- Needed: 1,200 a year, to clamp the outer rings of a pair of 22 mm bearings in an aluminium block.
- All depths count from the block's front face.
- The outermost ring ends 1 mm below that face, inside a 22 mm bore. Only its face outside 18.5 mm diameter may be touched.
- A spacer of 12 mm diameter turns through the middle at up to 3,000 rpm.
- The block has four M2.5 threads on a 27 mm circle.
- The surrounding housing has a 34 mm bore. A 26 mm coupling starts 12 mm in front of the face.
- Thrust on the bearings reaches 540 N either way, and the rings must not shift.

The clamp force has to reach the ring and not the block. The nose is therefore 1.3 mm long where the ring lies 1 mm deep, and the rim stays 0.3 mm off the block when the screws are tight.

The nose is 21.8 mm across, to enter the 22 mm bore. It is relieved to 18.5 mm, so it touches only the outer ring. The 13 mm through bore leaves 0.5 mm round the spacer.

The disc is 32 mm across and 3 mm thick, with 1 mm to the housing all round. Four 2.9 mm holes take the M2.5 screws. Full thrust puts 540 / 4 = 135 N on each, or 40 MPa in its 3.4 mm² of thread.

It is turned from free-cutting steel. Nose, seat and bores are cut in one chucking, which keeps the clamping face square to the axis.

The model, in FreeCAD:

```python
"""Retainer. z = 0 faces the bearing block; the nose below it bears on the outer rings."""

import FreeCAD as App
import Part
from FreeCAD import Vector

CLEARANCE = {2: 2.2, 2.5: 2.9, 3: 3.4}
LEAD_IN = 0.4
END_T = 10
BASE_L = 438
FLANGE_T = 11
DRIVE_X = END_T + BASE_L
HOUSING_X = DRIVE_X + FLANGE_T
FIXED_BEARING = (8, 22, 7)
FIXED_X = DRIVE_X - 1
FIXED_END = FIXED_X + 2 * FIXED_BEARING[2]
BOSS_L = 3
RETAINER_D = 32
RETAINER_T = 3
RETAINER_BORE = 13
RETAINER_RELIEF = 18.5
RETAINER_PCD = 27
RETAINER_X = HOUSING_X + BOSS_L + 0.3  # its rim stays clear of the block, so that the screws clamp the outer rings
RETAINER_NOSE, RETAINER_NOSE_D = RETAINER_X - FIXED_END, FIXED_BEARING[1] - 0.2
RETAINER_SCREWS = [(RETAINER_PCD / 2, 0), (0, RETAINER_PCD / 2), (-RETAINER_PCD / 2, 0), (0, -RETAINER_PCD / 2)]

bottom = Vector(0, 0, -RETAINER_NOSE)

retainer = Part.makeCylinder(RETAINER_D / 2, RETAINER_T)
retainer = retainer.fuse(Part.makeCylinder(RETAINER_NOSE_D / 2, RETAINER_NOSE, bottom)).removeSplitter()
ends = [
    e for e in retainer.Edges
    if abs(e.CenterOfMass.z + RETAINER_NOSE) < 1e-4 or abs(e.CenterOfMass.z - RETAINER_T) < 1e-4
]
retainer = retainer.makeChamfer(LEAD_IN, ends)

holes = [
    Part.makeCylinder(RETAINER_RELIEF / 2, RETAINER_NOSE, bottom),
    Part.makeCylinder(RETAINER_BORE / 2, RETAINER_NOSE + RETAINER_T, bottom),
]
for x, y in RETAINER_SCREWS:
    holes.append(Part.makeCylinder(CLEARANCE[2.5] / 2, RETAINER_T, Vector(x, y, 0)))
for hole in holes:
    retainer = retainer.cut(hole)

result = retainer.removeSplitter()
Part.show(result)
```
